- Post at one corner of a 200 mm high cabinet base. Turned over, it serves the other hand. 80,000 a year.
- Datum: x from the outer side, y from the front, z from mid-height; mm.
- Cabinet on top: 3.2 kN, 1.5 against yield; M12 screw from above at x 62.5, y 62.5.
- Floor: M12 anchor from the front, or M10 from behind.
- Front panels: seat x 80; M6 screws from inside the post at y 14.5, z ±50, with ±1.5 in height; backstop y 26.5. Side panels: same places, x and y exchanged.
- Snap cover on the front: grips two bars at each end, 7 wide, 2.5 thick, sunk 3.5, centred at x 20 and 55.
- Side trim: openings 17 x 14 at each end, starting at y 25 and 60.
- Neighbouring base: M10 bolts at y 55, z ±25 and ±75.
- Key for the front panels' screws, 4 mm hexagon: through the outer side at y 15, z ±50.
- Accessories: 5 mm holes, 25 pitch.

Screws, anchor and cover all need the front, so the post is a column left open there. At 80,000 a year a progressive die wraps it from one blank of 2.5 mm S235. Short welds close its back and foot.

The trim openings leave the side wall necks of 25 and 18 mm. With the whole 3.2 kN on them the mean stress is 3,200 / (43 x 2.5) = 30 MPa; bending adds more and needs a load test. A rib 2.5 mm high stiffens the wall between them.

Either end plate may be on top, so each has a 14.8 mm hole for an M12 weld nut's pilot, a 14 mm anchor hole, and a lug reaching 24 mm behind with a slot for the M10.

Lips 10 mm wide form the backstops. The front panels' screw holes are slots 9 mm high, which gives an M6 screw its ±1.5 mm. The cover's bars are slit from the plates' front edges and sunk.

The model, in CadQuery:

```python
"""Corner."""

import math

import cadquery as cq

HEIGHT = 200
CORNER, SHEET, BEND_R = 80, 2.5, 2.5
EDGE_R, RELIEF = 1.5, 3
SEAM = 0.4  # root gap of the welds between the flanges of the back wall
ANCHOR_AT, ANCHOR_D = 33, 14  # fixture hole of a floor anchor M12
NUT_AT = 62.5  # cabinet screw M12; a weld nut, as collars are tapped to M8 only
SLOT_L, SLOT_W, SLOT_AT, SLOT_ROWS = 17, 3, 36, (18.5, 62.5)
LUG_X, LUG_W, LUG_OUT, LUG_R = 60, 21, 24, 3  # lies flat on floor or cabinet and takes shear only; it is no handle
LUG_SLOT, LUG_SLOT_Y = (16, 11), 92.5  # floor anchor M10, ISO 273 medium, drilled from inside at 9 degrees
STRAP_L, STRAP_W, STRAP_PITCH = 20, 7, 35
STRAP_X = 37.5  # middle of the pair; the outer strap keeps two thicknesses from the bend
STRAP_H = 3.5  # as deep as a strap of this length stretches
RIB_Y, RIB_L, RIB_W, RIB_H = 35, 156, 6, 2.5  # sizes of the rib's floor
BAY_D, BAY_COLUMNS = 11, ((15, 100, 2), (55, 50, 4))  # y, pitch, count: for the panel screws' key and for baying
NOTCH_Y, NOTCH_W, NOTCH_H = 25, 17, 14  # for the clips of the side kit's cover
EYE_Z, EYE_W, EYE_D = 70, 8, 3
EYE_Y = 70.5  # the eyes end where the bend begins
FIX_AT, FIX_D = 14.5, 6.6  # panel screws M6, ISO 273 medium
FIX_SLOT = (9, 7)  # under the screws' heads: a panel that rests on the floor or on its fellow still takes its screws
CAGE, CAGE_PITCH, CAGE_END = 8.5, 56, (29, 85)  # square holes for M6 cage nuts, 8.3 once coated
ROW_AT, ROW_D, ROW_PITCH, ROW_COUNT = 67.5, 5, 25, 7
WINDOW_FROM, WINDOW_TO, WINDOW_H = 22, 58, 155
STOP_AT, LIP_OUT, LIP_L = 26.5, 10, 148  # the lip, on whose face the panels' stops lie
FOOT_W, FOOT_SPAN = 15, (12, 50)  # stands on the lower plate; the groove under its heel takes the closing weld
PILOT_D = 14.8
HALF = HEIGHT / 2
LEVELS = (-HALF / 2, HALF / 2)  # the panels' middles
FOLD = BEND_R + SHEET  # outside radius
FLAT_END, FLAT_TOP = CORNER - FOLD, HALF - FOLD  # where the bends begin
BAND = FLAT_END - RELIEF
SEAT_TOP = HALF - NOTCH_H
APRON_END = LUG_X - LUG_W / 2 - RELIEF
LIP_AT, LIP_FLAT = STOP_AT - BEND_R, LIP_OUT - BEND_R
STRAPS = [(STRAP_X + side * STRAP_PITCH / 2, STRAP_W / 2) for side in (-1, 1)]
SIDE_SPANS = [(0, NOTCH_Y), (NOTCH_Y + NOTCH_W, NOTCH_Y + STRAP_PITCH)]
EYE_LOW, EYE_HIGH = EYE_Z - EYE_W / 2 - RELIEF, EYE_Z + EYE_W / 2 + RELIEF
SEAT_SPANS = [(-SEAT_TOP, -EYE_HIGH), (-EYE_LOW, EYE_LOW), (EYE_HIGH, SEAT_TOP)]
UPRIGHT_SPAN, LIP_SPAN = (SHEET - HALF, FLAT_TOP), (-LIP_L / 2, LIP_L / 2)


def column(x, pitch, count):
    """Points at x, spread evenly about the middle."""
    return [(x, (i - (count - 1) / 2) * pitch) for i in range(count)]


def tab(start, end, width, radius=EDGE_R):
    """A flange in the flat: square at its root, rounded at its free end."""
    return (
        cq.Sketch()
        .push([((start + end) / 2, 0)])
        .rect(abs(end - start), width)
        .reset()
        .vertices(">X" if end > start else "<X")
        .fillet(radius)
        .reset()
    )


def notch(x, bottom, width, height):
    """A rounded cut-out, centred on x."""
    return (
        cq.Sketch()
        .push([(x, bottom + height / 2)])
        .rect(width, height)
        .reset()
        .vertices()
        .fillet(EDGE_R)
        .reset()
    )


def panel_fixings():
    """For each of two panels, a screw hole between two cage nut holes."""
    return (
        cq.Sketch()
        .push([(FIX_AT, z) for z in LEVELS])
        .circle(FIX_D / 2)
        .push([(FIX_AT, z + side * CAGE_PITCH / 2) for z in LEVELS for side in (-1, 1)])
        .rect(CAGE, CAGE)
        .reset()
    )


def window_and_row():
    return (
        tab(WINDOW_FROM, WINDOW_TO, WINDOW_H)
        .push(column(ROW_AT, ROW_PITCH, ROW_COUNT))
        .circle(ROW_D / 2)
        .reset()
    )


def end_plate():
    lug_from, lug_to = LUG_X - LUG_W / 2, LUG_X + LUG_W / 2
    lug_end = CORNER + LUG_OUT
    outline = [
        (FOLD, 0), (FLAT_END, 0), (FLAT_END, BAND), (lug_to, BAND),
        (lug_to, lug_end), (lug_from, lug_end), (lug_from, FLAT_END), (FOLD, FLAT_END),
    ]
    return (
        cq.Workplane("XY", origin=(0, 0, HALF - SHEET))
        .polyline(outline)
        .close()
        .extrude(SHEET)
        .edges("|Z and >Y")
        .fillet(LUG_R)
        .edges(cq.selectors.NearestToPointSelector((lug_to, BAND, HALF - SHEET / 2)))
        .fillet(EDGE_R)
        .pushPoints([(APRON_END + RELIEF / 2, FLAT_END)])
        .slot2D(2 * RELIEF, RELIEF, 90)
        .cutBlind(SHEET)
        .pushPoints([(LUG_X, LUG_SLOT_Y)])
        .slot2D(*LUG_SLOT)
        .cutBlind(SHEET)
        .pushPoints([(ANCHOR_AT, ANCHOR_AT)])
        .circle(ANCHOR_D / 2)
        .cutBlind(SHEET)
        .pushPoints([(NUT_AT, NUT_AT)])
        .circle(PILOT_D / 2)
        .cutBlind(SHEET)
        .pushPoints([(SLOT_AT, row) for row in SLOT_ROWS])
        .slot2D(SLOT_L, SLOT_W)
        .cutBlind(SHEET)
        .pushPoints([(row, SLOT_AT) for row in SLOT_ROWS])
        .slot2D(SLOT_L, SLOT_W, 90)
        .cutBlind(SHEET)
    )


def side_wall():
    return (
        cq.Workplane("YZ")
        .rect(FLAT_END, FLAT_TOP, centered=False)
        .extrude(SHEET)
        .moveTo(0, 0)
        .placeSketch(
            notch(NOTCH_Y + NOTCH_W / 2, SEAT_TOP, NOTCH_W, NOTCH_H),
            notch(NOTCH_Y + STRAP_PITCH + NOTCH_W / 2, SEAT_TOP, NOTCH_W, NOTCH_H),
        )
        .cutBlind(SHEET)
        # Clearance round the eye
        .moveTo(CORNER, EYE_LOW)
        .lineTo(EYE_Y, EYE_LOW)
        .threePointArc((EYE_Y - RELIEF / 2, EYE_LOW + RELIEF / 2), (EYE_Y, EYE_LOW + RELIEF))
        .threePointArc((EYE_Y + EYE_W / 2, EYE_Z), (EYE_Y, EYE_HIGH - RELIEF))
        .threePointArc((EYE_Y - RELIEF / 2, EYE_HIGH - RELIEF / 2), (EYE_Y, EYE_HIGH))
        .lineTo(CORNER, EYE_HIGH)
        .close()
        .cutBlind(SHEET)
        .pushPoints([(EYE_Y, EYE_Z)])
        .circle(EYE_D / 2)
        .cutBlind(SHEET)
        .mirror("XY", union=True)
        .pushPoints([point for bay in BAY_COLUMNS for point in column(*bay)])
        .circle(BAY_D / 2)
        .cutBlind(SHEET)
    )


def panel_wall():
    foot_from, foot_to = FOOT_SPAN
    return (
        cq.Workplane("YZ", origin=(CORNER - SHEET, 0, 0))
        .moveTo(FLAT_END / 2, sum(UPRIGHT_SPAN) / 2)
        .rect(FLAT_END, UPRIGHT_SPAN[1] - UPRIGHT_SPAN[0])
        .extrude(SHEET)
        .moveTo(0, 0)
        .placeSketch(window_and_row(), panel_fixings())
        .cutBlind(SHEET)
        .pushPoints([(FIX_AT, z) for z in LEVELS])
        .slot2D(*FIX_SLOT, 90)
        .cutBlind(SHEET)
        .moveTo((WINDOW_FROM + LIP_AT) / 2, 0)  # root of the lip
        .rect(LIP_AT - WINDOW_FROM, LIP_L)
        .extrude(SHEET)
        .pushPoints(column(CAGE_END[0], 2 * CAGE_END[1], 2))
        .rect(CAGE, CAGE)
        .cutBlind(SHEET)
        .moveTo((foot_from + foot_to) / 2, SHEET - FLAT_TOP - FOLD / 2)  # room for the foot's bend
        .rect(foot_to - foot_from, FOLD)
        .cutBlind(SHEET)
        .pushPoints([(foot_from - RELIEF / 2, SHEET - HALF), (foot_to + RELIEF / 2, SHEET - HALF)])
        .slot2D(2 * (FOLD + RELIEF), RELIEF, 90)
        .cutBlind(SHEET)
    )


def side_seat():
    """The side wall's flange, to which the side kit's panels are screwed."""
    return (
        cq.Workplane("XZ", origin=(0, CORNER, 0))
        .placeSketch(tab(FOLD, WINDOW_FROM - SEAM, 2 * SEAT_TOP))
        .extrude(SHEET)
        .moveTo((FOLD + LIP_AT) / 2, 0)
        .rect(LIP_AT - FOLD, LIP_L)
        .extrude(SHEET)
        .pushPoints(column(FOLD, 2 * EYE_Z, 2))
        .slot2D(EYE_HIGH - EYE_LOW, RELIEF, 90)
        .cutBlind(SHEET)
        .moveTo(0, 0)
        .placeSketch(panel_fixings())
        .cutBlind(SHEET)
    )


def upright():
    """The panel wall's flange; its ends bear on the roots of the lugs."""
    return (
        cq.Workplane("XZ", origin=(0, CORNER, 0))
        .placeSketch(tab(FLAT_END, APRON_END + SEAM, HEIGHT - 2 * SHEET))
        .extrude(SHEET)
        .moveTo(0, 0)
        .placeSketch(window_and_row(), notch(FLAT_END, FLAT_TOP, 2 * RELIEF, FOLD))
        .cutBlind(SHEET)
    )


def apron():
    """The end plate's flange, stepped round the side seat."""
    step, low = SEAT_TOP + SEAM, WINDOW_H / 2
    return (
        cq.Workplane("XZ", origin=(0, CORNER, 0))
        .polyline([
            (FOLD, FLAT_TOP), (FOLD, step), (WINDOW_FROM, step),
            (WINDOW_FROM, low), (APRON_END, low), (APRON_END, FLAT_TOP),
        ])
        .close()
        .extrude(SHEET)
        .edges("|Y")
        .edges("not >Z")
        .fillet(EDGE_R)
        .pushPoints([CAGE_END])
        .rect(CAGE, CAGE)
        .cutBlind(SHEET)
    )


def lip():
    return tab(0, LIP_FLAT, LIP_L)


def foot():
    return tab(0, FOLD - FOOT_W, FOOT_SPAN[1] - FOOT_SPAN[0])


def bend(plane, centre, start, span):
    """A right-angle bend about centre, from the angle start on, over span along the plane's normal."""

    def at(radius, angle):
        turn = math.radians(start + angle)
        return centre[0] + radius * math.cos(turn), centre[1] + radius * math.sin(turn)

    return (
        cq.Workplane(plane)
        .workplane(offset=min(span))
        .moveTo(*at(BEND_R, 0))
        .lineTo(*at(FOLD, 0))
        .threePointArc(at(FOLD, 45), at(FOLD, 90))
        .lineTo(*at(BEND_R, 90))
        .threePointArc(at(BEND_R, 45), at(BEND_R, 0))
        .close()
        .extrude(max(span) - min(span))
    )


def strap(x):
    """A strap with its middle at x, slit from the end plate's edge and sunk on ramps of 45 degrees."""
    half, mitre = STRAP_L / 2, SHEET / 2 * math.tan(math.radians(45 / 2))
    middle = [(half - STRAP_H, -STRAP_H, mitre), (half, 0, mitre), (half + SHEET, 0, 0)]
    lower = [(u + shift, z - SHEET / 2) for u, z, shift in middle]
    upper = [(u - shift, z + SHEET / 2) for u, z, shift in middle]
    right = lower + upper[::-1]
    return (
        cq.Workplane("XZ", origin=(x, 0, HALF - SHEET / 2))
        .polyline(right + [(-u, z) for u, z in right[::-1]])
        .close()
        .extrude(-STRAP_W)
        .edges("|Y")
        .edges("not(<X or >X)")
        .fillet(EDGE_R)
    )


def corner_end():
    """The upper end plate with its straps, its apron and its bends to the side wall."""
    end = end_plate().pushPoints(STRAPS).rect(STRAP_L + 2 * SHEET, STRAP_W).cutBlind(SHEET)
    for x, _ in STRAPS:
        end = end.union(strap(x))
    end = end.union(apron()).union(bend("YZ", (FLAT_END, FLAT_TOP), 0, (FOLD, APRON_END)))
    for span in SIDE_SPANS:
        end = end.union(bend("ZX", (FLAT_TOP, FOLD), 270, span))
    return end


def rib(x):
    """One skin of the rib, rising at 45 degrees from the face at x."""
    return (
        cq.Workplane("YZ", origin=(x, 0, 0))
        .pushPoints([(RIB_Y, 0)])
        .slot2D(RIB_L + 2 * RIB_H, RIB_W + 2 * RIB_H, 90)
        .extrude(RIB_H, taper=45)
        .edges(">X")
        .fillet(EDGE_R)
    )


# Ribbed side wall with both end plates
end = corner_end()
part = side_wall().union(rib(SHEET)).cut(rib(0)).union(end).union(end.mirror("XY"))

# Seat and lip for the side panels
for span in SEAT_SPANS:
    part = part.union(bend("XY", (FOLD, FLAT_END), 90, span))
part = (
    part.union(side_seat())
    .union(bend("XY", (LIP_AT, CORNER + BEND_R), 270, LIP_SPAN))
    .union(
        cq.Workplane("YZ", origin=(LIP_AT + BEND_R, CORNER + BEND_R, 0))
        .placeSketch(lip())
        .extrude(SHEET)
    )
)

# Panel wall, folded down from the upper plate, with its lip and upright
part = (
    part.union(bend("ZX", (FLAT_TOP, FLAT_END), 0, (0, BAND)))
    .union(panel_wall())
    .union(bend("XY", (CORNER + BEND_R, LIP_AT), 90, LIP_SPAN))
    .union(
        cq.Workplane("XZ", origin=(CORNER + BEND_R, LIP_AT + BEND_R, 0))
        .placeSketch(lip())
        .extrude(-SHEET)
    )
    .union(bend("XY", (FLAT_END, FLAT_END), 0, UPRIGHT_SPAN))
    .union(upright())
)

# The lower plate runs under the whole wall, whose edge and foot bear on it and are welded to it
part = (
    part.union(
        cq.Workplane("XY", origin=(FLAT_END, 0, -HALF)).box(FOLD, BAND, SHEET, centered=False)
    )
    .union(bend("ZX", (SHEET - FLAT_TOP, FLAT_END), 90, FOOT_SPAN))
    .union(
        cq.Workplane("XY", origin=(FLAT_END, sum(FOOT_SPAN) / 2, SHEET - HALF))
        .placeSketch(foot())
        .extrude(SHEET)
    )
)

result = part
```
